- Joins a quick-release tool head to the end of a robot's boom.
- Datum: on the face on which the head rests, midway across and 23 behind its front edge; y runs rearward along the boom, z up.
- Head's rail, pushed in from the front: neck 12 wide and 3 high, below it a bar 18 wide and 6 high. Its nose ends at y 21; its stop must meet a face at y −23.
- An M5 thumb screw locks the rail from the right, at y −16, z −6.
- Boom tube: 21 mm square inside, axis at z −13, end at y 35. M4 screws enter both side walls at y 41 and 50.
- A lug of the head hangs beside the seat from x 14.5, down to z −20.
- A knock on the tool brings up to 18 N m.
- Rain and grit; 30 a year.

One milled block does both jobs, so no joint between clamp and plug can work loose. 6061 suits the load and machines well.

The plug is 20.8 mm square and 28 mm long, a sliding fit in the tube. Its flats take twist, so the cross screws only hold it in. At 18 N m it bends at about 18,000 / 1,500 mm³ = 12 MPa. Both M4 threads run right through, for screws from either side.

The clamp is 28 mm wide and clears the lug by 0.5 mm. Its T-slot has 0.1 mm of play a side: 12.2 mm at the neck and 18.2 mm below. The slot cannot run out through the plug, so it ends in a round pocket for the cutter, leaving 2.9 mm of wall before the tube. The slot's middle goes on down to 17 mm. A 5 mm drain hole at x 0, y 28 runs from the slot's floor down through the 11 mm under it. The boom works from level to 80° up, and the slot is shut at the rear: without the hole, rain and grit would stand there up to 16 mm deep, round the rail's nose. At 80° the hole still falls by 10°, and the 1 mm of water that stays in the round pocket lies 10 mm behind the rail. The front face at y −23 stops the rail, and the lock screw has 4.9 mm of thread.

CAD program (CadQuery, mm):

```python
"""Boom tip. Its origin is on the top face, midway across and 23 behind the front."""

import cadquery as cq

BOOM_Z = 38
INNER = 25
TUBE_WALL = 2
TIP_Y = -484
TIP_SCREW_YS = (TIP_Y + 6, TIP_Y + 15)
CLAMP_W = 28
CLAMP_H = 28
CLAMP_L = 46
RAIL_W = 18
RAIL_NECK = 12
RAIL_T = 6
RAIL_LIP = 3
CLAMP_FLOOR = 17
LOCKS, LOCK_Z = [(-1, -16), (1, 16)], -RAIL_LIP - RAIL_T / 2  # side and y of lock screws, of which this part has the first; their height
HEAD_CLAMP = (0, -519, 51)


def clamp_slot(screw_side, screw_y):
    """The T-slot of a quick-release clamp, the recess under it and the tapped hole of its lock screw."""
    neck, wide, low = RAIL_NECK / 2 + 0.1, RAIL_W / 2 + 0.1, RAIL_LIP + RAIL_T + 0.1
    half = [(neck, 0), (neck, 0.1 - RAIL_LIP), (wide, 0.1 - RAIL_LIP), (wide, -low), (neck, -low), (neck, -CLAMP_FLOOR)]
    slot = (
        cq.Workplane("XZ")
        .polyline(half + [(-x, z) for x, z in reversed(half)])
        .close()
        .extrude(CLAMP_L / 2, both=True)
    )
    screw = (
        cq.Workplane("YZ", origin=(screw_side * CLAMP_W / 2, screw_y, LOCK_Z))
        .circle(5 / 2)
        .extrude(-screw_side * (CLAMP_W / 2 - wide))
    )
    return slot.union(screw)


side, z, neck = INNER - 2 * TUBE_WALL - 0.2, BOOM_Z - HEAD_CLAMP[2], TIP_Y - HEAD_CLAMP[1]

body = (
    cq.Workplane("XY")
    .box(CLAMP_W, CLAMP_L / 2 + neck, CLAMP_H, centered=(True, False, False))
    .translate((0, -CLAMP_L / 2, -CLAMP_H))
    .cut(clamp_slot(*LOCKS[0]))
)

slot_end = (
    cq.Workplane("XY")
    .box(RAIL_NECK + 0.2, CLAMP_L / 2 + 8, CLAMP_FLOOR, centered=(True, False, False))
    .edges("|Z")
    .fillet(RAIL_NECK / 2)
    .translate((0, 0, -CLAMP_FLOOR))
)
# run-out of the T-slot cutter
run_out = (
    cq.Workplane("XY", origin=(0, CLAMP_L / 2, 0.1 - RAIL_LIP))
    .circle(RAIL_W / 2 + 0.1)
    .extrude(-RAIL_T - 0.2)
)
# drain at the rear of the slot's floor
drain = (
    cq.Workplane("XY", origin=(0, CLAMP_L / 2 + 5, -CLAMP_FLOOR))
    .circle(5 / 2)
    .extrude(CLAMP_FLOOR - CLAMP_H)
)
body = body.cut(slot_end).cut(run_out).cut(drain)

spigot = (
    cq.Workplane("XZ", origin=(0, neck, z))
    .rect(side, side)
    .extrude(-28)
    .edges("|Y")
    .fillet(2)
)
tip_screws = (
    cq.Workplane("YZ", origin=(0, 0, z))
    .pushPoints([(y - HEAD_CLAMP[1], 0) for y in TIP_SCREW_YS])
    .circle(4 / 2)
    .extrude(side, both=True)
)

result = body.union(spigot).cut(tip_screws)
```
